An encoder lead lies in the open neck of a plastic cover. One part must hold it against a tug and close the opening to IP40.

Origin: midway between the cover's two bosses, level with their tops; x across, y outward along the lead, z out of the opening. The bosses stand at x = ±7.5, cored 1.85 wide and 6 deep. The neck's walls are at x = ±11.4 and y = 6.1; at y = -4.9 stands a wall of the encoder's base, which comes from the front and ends at z = 0.15. The lead, four wires in a soft sleeve 4.8 across, runs along y with its middle at z = -2.5. Under it the cover has two ribs, 1.2 wide, at y = -0.4 and 3.6, with their tops at z = -4.15. The sleeve should be pinched to 3.3. You have 12 mm in front. Make it for 5,000 motors a year.

This is a small plate with a jaw, moulded in PC-ABS like any light cover part. The plate is 22.6 wide and runs from y = -4.35 to 6.0, so the gaps round it stay at 0.6 or less, under the 1 mm that IP40 allows.

The jaw stands 0.85 down from the rear face, which leaves 3.3 to the ribs' tops. It sits at y = 1.6, halfway between the two ribs, so the sleeve is pushed into a slight wave and holds better than under a flat pinch. It is 1.2 wide and 7.8 long, longer than the sleeve is thick.

The plate alone is 1.5 thick, and the squeezed sleeve pushes at its middle, between screws 15 mm apart. A bar 3 wide, standing up to z = 3, joins the screw bosses and stiffens it. The bosses are 4.4 high; tapping screws of 2.2 x 9.5 then go 5.1 into the cover and stop short of the bottom.

The model, in FreeCAD:

```python
"""Lead clamp. Shuts the front of the cover's neck and squeezes the sleeve. Origin on its back face, between its screws."""

from math import radians, tan
import FreeCAD as App
import Part
from FreeCAD import Vector

CORE_DRAFT = 3
MOULD_DRAFT = 1
PIN_DRAFT = 0.6
ROOT_FILLET = 0.4
NECK = 12.8
NECK_TOP = 34.5
COVER_CORNER = 0.6
CLAMP_SCREWS, CLAMP_BOSS_D, CLAMP_BOSS_H, CLAMP_BAR_W, CLAMP_BAR_H = [(-7.5, 27), (7.5, 27)], 6.4, 4.4, 3, 3
OUTLET_Z = -122
COVER_WALL = 1.5
COVER_STEP = 22.5
OUTLET_HOLE = 5.8
PLAY = 0.15
TAPPING_CLEAR = 2.4
CLAMP_Z = -119.5
CLAMP_T = 1.5
JAW_W = 1.2
JAW_AT = 28.6
JAW_GAP = 3.3


def lean(height, draft):
    return abs(height) * tan(radians(draft))


def drafted(diameter, height, draft, foot):
    """A round boss or cored hole that narrows from its foot."""
    return Part.makeCone(diameter / 2, diameter / 2 - lean(height, draft), height, foot)


def inside_corners(part):
    """The sharp hollow edges around the feet of the bosses and the bar, and where the bar meets the bosses."""
    corners = []
    for edge in part.Edges:
        middle = edge.CenterOfMass
        within = abs(middle.x) < screws[1][0] + CLAMP_BOSS_D / 2 - 0.1 and abs(middle.y) < CLAMP_BOSS_D / 2
        bar_rim = abs(middle.x) < 0.1 and middle.z > CLAMP_BAR_H - 0.01
        if within and CLAMP_T - 0.01 < middle.z < CLAMP_BAR_H + 0.01 and not bar_rim:
            corners.append(edge)
    return corners


JAW_L = OUTLET_HOLE + 2

row = CLAMP_SCREWS[0][1]
screws = [(x, 0) for x, _ in CLAMP_SCREWS]
low, high = COVER_STEP + PLAY - row, NECK_TOP - COVER_WALL - row

half = NECK - COVER_WALL
clamp = Part.makeBox(2 * half, high - low, CLAMP_T, Vector(-half, low, 0))
clamp = clamp.makeFillet(COVER_CORNER, [e for e in clamp.Edges if abs(e.CenterOfMass.z - CLAMP_T / 2) < 0.01])

for x, y in screws:
    clamp = clamp.fuse(drafted(CLAMP_BOSS_D, CLAMP_BOSS_H - CLAMP_T, 2 * MOULD_DRAFT, Vector(x, y, CLAMP_T)))
clamp = clamp.removeSplitter()

# bar, which ends inside the bosses
start, end = screws[0][0], screws[1][0]
foot = CLAMP_BAR_W / 2
top = foot - lean(CLAMP_BAR_H - CLAMP_T, CORE_DRAFT)
profile = Part.makePolygon([
    Vector(start, -foot, CLAMP_T),
    Vector(start, foot, CLAMP_T),
    Vector(start, top, CLAMP_BAR_H),
    Vector(start, -top, CLAMP_BAR_H),
    Vector(start, -foot, CLAMP_T),
])
bar = Part.Face(profile).extrude(Vector(end - start, 0, 0))
clamp = clamp.fuse(bar).removeSplitter()
clamp = clamp.makeFillet(ROOT_FILLET, inside_corners(clamp))

# jaw, which pinches the lead between the cover's two ribs
jaw_z = OUTLET_Z + JAW_GAP / 2 - CLAMP_Z
jaw = Part.makeBox(JAW_L, JAW_W, -jaw_z, Vector(-JAW_L / 2, JAW_AT - row - JAW_W / 2, jaw_z))
clamp = clamp.fuse(jaw).removeSplitter()

for x, y in screws:
    clamp = clamp.cut(drafted(TAPPING_CLEAR + 0.1, CLAMP_BOSS_H, PIN_DRAFT, Vector(x, y, 0)))

result = clamp.removeSplitter()
Part.show(result)
```
